Seven of these stand loose in a round pan, six round one, and each keeps one spice. With 60,000 tins a year, that makes 420,000 cups.

Requirements, with heights from the surface they stand on:
- Three abreast fit a 197 mm bore with 2 to 10 mm to spare.
- The pan's inside corner has a 7.5 mm radius, centred 91 mm from the pan's axis and 6.8 mm up. The outer cups, centred 64.5 mm from that axis, must clear it.
- A flat tray lies on all seven rims, at 48.0 to 48.1 mm.
- Each holds at least 125 mL and weighs no more than 45 g.
- A cup full of salt weighs about 2 N. The tray and its load add 3 N over all seven.
- Cups slide past each other when lifted out, and are wiped and washed often.
- The press shop can't anneal between operations.

Three cups of 63.5 mm take 190.5 mm, which leaves 6.5 mm in the bore. At 48 mm high, each holds 146 mL.

The material is 304 stainless, for salt and washing. In 0.4 mm sheet a cup weighs 38 g, while 0.5 mm would give 48 g and miss the limit.

The blank is about 130 mm across, 2.05 times the cup's diameter. That is too much for one draw, so the cup is drawn and redrawn, which needs no anneal.

The floor radius is 6 mm outside. It helps the draw, and it clears the pan's corner by 0.7 mm with the cup in its place. A cup pushed right out touches that corner 0.2 mm before it reaches the wall. A square-cornered cup would ride up that corner even with all seven pushed tight together.

The wall is straight and the rim plain, so neighbours can't hang on each other. Trimming brings all rims to one height for the tray, and tumbling rounds the edge for fingers.

The model, in CadQuery:

```python
"""Cup."""

import cadquery as cq

CUP_T, CUP_D, CUP_H, CUP_FILLET = 0.4, 63.5, 48, 6

shell = (
    cq.Workplane("XY")
    .circle(CUP_D / 2)
    .extrude(CUP_H)
    .faces("<Z")
    .edges()
    .fillet(CUP_FILLET)
    .faces(">Z")
    .shell(-CUP_T)
)

result = shell
```
